In each front corner of a boiler furnace a strip of steel casing has no water tube behind it, and it must be shielded from flame and from gas above 1,100 °C. Take the inside corner of the casing as datum, with x along the front wall and y along the end wall. The front wall's first tube has its axis at x 231, y −4 mm, and the end wall's at x 44.5, y 148 mm; both are upright and 88.9 mm in diameter. The corner is about 7,166 mm high between steel headers. The shield carries no load, but must stay in place for years without anchors that would burn off. It can be put in before the corner is closed. Yearly need: 24.

Ceramic fibre board stands the heat, insulates, and can be sawn to a plain strip without a mould. Castable would need anchors and drying out.

The section is 186 × 103 mm. That fills the space up to the flanks of both tubes with about 0.5 mm to spare. The front tube then stops the strip from moving along x and the end tube stops it along y, so it cannot fall into the furnace and needs no fixing. It has to go in before the corner is welded shut.

The edge that faces the flame is bevelled by 60 mm. Left square, it would be heated from two sides and would be the first part to crumble.

The strip is a stack of boards, end to end, 6,966 mm high. It stops 200 mm short of the upper header, and refractory wool pressed to half its free height fills the room above it. Boards over the full height would fill the corner only while the boiler is cold. At about 260 °C the steel corner grows by 7,166 × 0.000012 × 240 = 21 mm. The boards don't follow, and they shrink in the heat besides, by some 70 mm of the height for each 1%. The stack settles, and without the wool a band of casing under the upper header would be left bare to the flame. The wool swells as the gap opens: at 2% shrinkage by 21 + 2 × 70 = 161 mm, to 361 mm, still less than its free height of 400 mm.

The wool is asked of the designer of the end walls' wool packing, as one pad for each corner: 186 × 103 mm, 400 mm high when free, and taped down to 200 mm. It goes in with the boards, and the first firing burns off the tape. Heat takes some of the wool's spring, so the pad is looked at whenever the furnace is opened, and topped up through the 152 mm between the two tubes.

The part in build123d (millimetres):

```python
"""Corner lining. Fills a front corner of the furnace, shut in behind the first tubes of its two walls. The stack of boards is one piece."""

from math import radians, tan
from build123d import *

LENGTH = 10400
DRUM_Y, WATER_Z, STEAM_Z = 7450, 1250, 9400
WALL_TUBE = (88.9, 5)
HEADER = (219, 12.5)
TUBE_R, HEADER_R = WALL_TUBE[0] / 2, HEADER[0] / 2
CROWN = 181  # from the back of the cladding to the tubes' crowns
WALL = CROWN + TUBE_R
SLOPE = 3  # of floor, roof and end headers
PITCH, PANEL_TUBES, PANELS = 152, 16, 4
PANEL = PITCH * PANEL_TUBES
PANEL_X = [LENGTH / 2 + (k - PANELS / 2) * PANEL for k in range(PANELS)]
FIN_X = [PANEL_X[0] + k * PITCH for k in range(PANELS * PANEL_TUBES + 1)]
TUBE_X = [x + PITCH / 2 for x in FIN_X[:-1]]
FIN_T = 8
FLOOR_RISE = (DRUM_Y - WALL) * tan(radians(SLOPE))
END_Y = [WALL + k * PITCH for k in range(1, 42)]
CORNER_BEVEL = 60
CORNER_PACKING = 200  # height of the pressed wool between the boards and the upper header


def span_of(span):
    return span[1] - span[0]


def corners(u0, u1, v0, v1):
    return [(u0, v0), (u1, v0), (u1, v1), (u0, v1)]


FRONT_Z = (WATER_Z + FLOOR_RISE, STEAM_Z - FLOOR_RISE)  # of the headers' axes
FIN_BACK, CORNER_Z = WALL + FIN_T / 2, (FRONT_Z[0] + HEADER_R + FIN_T, FRONT_Z[1] - HEADER_R - CORNER_PACKING)
CORNER_W, CORNER_D = int(TUBE_X[0] - TUBE_R - CROWN), int(END_Y[0] - TUBE_R - FIN_BACK)
CORNER_SECTION = [(0, 0), (CORNER_W, 0), (CORNER_W, CORNER_D - CORNER_BEVEL), (CORNER_W - CORNER_BEVEL, CORNER_D), (0, CORNER_D)]
outline = CORNER_SECTION
thickness = span_of(CORNER_Z)
holes = ()
windows = ()

with BuildPart() as part:
    with BuildSketch():
        Polygon(*outline, align=None)
        for u, v, d in holes:
            with Locations((u, v)):
                Circle(d / 2, mode=Mode.SUBTRACT)
        for window in windows:
            Polygon(*corners(*window), align=None, mode=Mode.SUBTRACT)
    extrude(amount=thickness)

result = part.part
```
